- An air cylinder hangs on this pin inside a robot wrist and rocks about 6.3° on it in each cycle.
- Datum: the near face of the head block. A reamed 12 mm bore runs through the block, 114 mm long, broken by a 16.4 mm slot at its middle.
- The cylinder's eye sits in the slot: 16 mm wide, bore 12.05 mm.
- A side plate closes the bore at the datum. At the other end a 13 mm side plate has an M16 x 1.5 hole in line, closed by a 10 mm long plug that is flush outside.
- Load: 63 mm bore at 6 bar, 1,870 N, reversing.
- Service: the pin must come out through the M16 hole with the side plates in place.
- Twelve a year.

The pin has to carry a reversing load, let the eye rock, and come out from one side only. I grind it to 11.95 mm from 42CrMo4 bar, so it slides into the 12 mm bore by hand and passes the 14.5 mm core of the plugged thread.

Strength is no issue: two shear planes take 1,870 / (2 x 112 mm²) = 8 MPa. The ground surface is there for the rocking eye.

Length does the retaining. At 114 + 13 - 10 = 117 mm the pin reaches from the near side plate to the plug, so it needs no clip or groove. An M6 thread, 10 mm deep, in the plug end takes a puller. The leading end has a 1 mm chamfer to find the eye and the second lug across the slot.

CAD program (build123d, mm):

```python
"""Pivot pin."""

import math
from functools import cache
from build123d import *

G18 = 9.73  # G1/8 air port, ISO 228
PITCH = {3: 0.5, 4: 0.7, 5: 0.8, 6: 1, 8: 1.25, G18: 0.907, 10: 1.5, 12: 1, 16: 1.5}
TAP_DRILL = {3: 2.5, 4: 3.3, 5: 4.2, 6: 5, 8: 6.8, G18: 8.8, 10: 8.5, 12: 11, 16: 14.5}
DRILL_POINT = 0.3  # length of a 118 degree point over its diameter
LEAD_IN = 0.5
FRAME_HALF = 57
SIDE_T = 13
PIVOT_D = 12
PIVOT_PLUG_L = 10


def chamfered(profile):
    """A turned profile of (diameter, z); a third number chamfers that corner."""
    out = []
    for k, (d, z, *size) in enumerate(profile):
        for other in (profile[k - 1], profile[(k + 1) % len(profile)]) if size else ():
            run = math.hypot((other[0] - d) / 2, other[1] - z)
            out.append((d + (other[0] - d) * size[0] / run, z + (other[1] - z) * size[0] / run))
        out += [] if size else [(d, z)]
    return out


def half_section(profile):
    with BuildSketch(Plane.XZ) as sketch:
        Polygon(*[(d / 2, z) for d, z in chamfered(profile)], align=None)
    return sketch.sketch


class Drilled(BasePartObject):
    """A stepped hole down from z = 0, as (diameter, depth) along its wall."""

    def __init__(self, *wall):
        points = [(0, 0), *wall] + ([(0, wall[-1][1])] if wall[-1][0] else [])
        face = Face(Wire.make_polygon([(d / 2, 0, -depth) for d, depth in points]))
        super().__init__(Solid.revolve(face, 360, Axis.Z), mode=Mode.SUBTRACT)


def tapped(d, depth, drilled=None):
    core, drilled = TAP_DRILL[d], drilled or depth + 3 * PITCH[d]
    Drilled((d, 0), (d, depth), (core, depth), (core, drilled), (0, drilled + DRILL_POINT * core))


PIVOT_PIN_D, PIVOT_L = PIVOT_D - 0.05, 2 * FRAME_HALF + SIDE_T - PIVOT_PLUG_L
PIVOT_PIN = [(0, 0), (PIVOT_PIN_D, 0, 1), (PIVOT_PIN_D, PIVOT_L, LEAD_IN), (0, PIVOT_L)]


@cache
def make_pivot_pin():
    with BuildPart() as pin:
        revolve(half_section(PIVOT_PIN), Axis.Z)
        with Locations((0, 0, PIVOT_L)):  # for a puller
            tapped(6, 10)
    return pin.part


result = make_pivot_pin()
```
